At the rear of our battery case, each row of cells pushes against an end wall of 2.5 mm steel sheet. Large windows leave an upright strip, 28 mm wide, behind the middle of the row. That strip can't stand the thrust alone; please design its backing.

Heights count from the floor's upper face, depths from the wall's rear face. The floor is 1.5 mm steel. A horizontal steel beam crosses behind the wall with its underside at 172.5 mm, and can take thrust from you there. The case's rear wall is 50 mm behind. Seams run along the wall's foot and under the beam.

Aged cells put up to 7.5 kN on the strip, spread evenly over its height and directed rearward. The load is steady, for years. Dry indoor air. We need 6,000 a year.

I treat the strip and its backing as one upright beam, held at the floor and at the cross beam. The moment is 7,500 N × 172.5 mm / 8 = 162 N m.

A flat plate set on edge puts the steel where the bending is. At 5 mm thick and 28 mm deep it has 653 mm³ by itself, and would see 248 MPa, over the yield of S235. Stitch-welded to the strip, it has the sheet as a flange. The pair gives about 1,050 mm³, so the free edge sees 154 MPa. The weld to the wall is therefore part of the strength.

It fills the whole height from floor to beam, 172.5 mm, so it hands its thrust over at both ends. The two corners at the wall are cut off by 3 mm to let the cross seams run past.

The rib is flat, so one laser cut finishes it; there is nothing to fold.

The part in FreeCAD (millimetres):

```python
"""Abutment rib. Backs the abutment's upright against the swelling of a row.

Here z counts from the floor's underside, 1.5 below its upper face; y runs back from the wall's rear face.
"""

import FreeCAD as App
import Part
from FreeCAD import Vector

THIN = 1.5
PLATE_T = 5
WELD_ROOM = 3
WINDOW_Z = (22, 174)
RIB_DEPTH = 28

x = -PLATE_T / 2
z0, z1 = THIN, WINDOW_Z[1]

outline = Part.makePolygon([
    Vector(x, WELD_ROOM, z0),
    Vector(x, RIB_DEPTH, z0),
    Vector(x, RIB_DEPTH, z1),
    Vector(x, WELD_ROOM, z1),
    Vector(x, 0, z1 - WELD_ROOM),
    Vector(x, 0, z0 + WELD_ROOM),
    Vector(x, WELD_ROOM, z0),
])
rib = Part.Face(outline).extrude(Vector(PLATE_T, 0, 0))

result = rib
Part.show(result)
```
